- Keep a battery pack from rattling in the underside of a small cleaning robot.
- The pack is two 18.5 mm cells side by side in a sleeve, 68 mm long, 37 mm wide and 18.5 mm high, 98 g. Its upper face is flat for 18.5 mm across the middle and curves away on both sides.
- It rests on a screwed hatch. The bay's flat roof is about 67.5 x 35.5 mm, 1.1 mm above the pack.
- The part should stay in the bay when the owner changes the pack, and must not make the hatch hard to close.
- Dry indoor use, with knocks from sills and furniture.
- One per robot, 60,000 a year.

A gap of 1.1 mm lets 98 g knock at every sill, and hard ribs could not follow the tolerance of sleeve and cells. A soft layer can.

The pad is foam, 1.5 mm thick. Closing the hatch squeezes it by 0.4 mm, about a quarter of its thickness: enough to hold the pack, and little enough for the hatch to go on easily.

It measures 50 x 26 mm. That covers the flat middle of the pack and a little of the curve on each side, and leaves about 5 to 9 mm free to the edges of the roof, so its place needs no precision. It is glued to the roof and stays there when the pack comes out.

A plain outline with 3 mm corners is die cut from strip. The round corners are less likely to peel.

The part in build123d (millimetres):

```python
"""Battery pad. ."""

from build123d import *

DRAFT = 0.6


def outline(*corners):
    """A polygon; a third value rounds that corner."""
    with BuildSketch() as sketch:
        Polygon(*[c[:2] for c in corners], align=None)
        for x, y, radius in (c for c in corners if len(c) > 2 and c[2]):
            fillet(sketch.vertices().sort_by_distance((x, y, 0))[0], radius)
    return sketch.sketch


def rect(x0, x1, y0, y1, r=0):
    return outline((x0, y0, r), (x1, y0, r), (x1, y1, r), (x0, y1, r))


def drafted(sketch, z0, z1, draft=DRAFT):
    """The outline at level z0, extruded to level z1 and narrowing on the way."""
    base = Plane((0, 0, z0), z_dir=(0, 0, z1 - z0))
    solid = Solid.extrude(sketch.face().moved(Pos(0, 0, z0)), (0, 0, z1 - z0))
    return solid.draft(solid.faces().filter_by(Plane.XY, reverse=True), base, draft) if draft else solid


def prism(sketch, z0, z1, draft=DRAFT, mode=Mode.ADD):
    add(drafted(sketch, z0, z1, draft), mode=mode)


with BuildPart() as pad:
    prism(rect(-25, 25, -13, 13, 3), 0, 1.5, 0)

result = pad.part
```
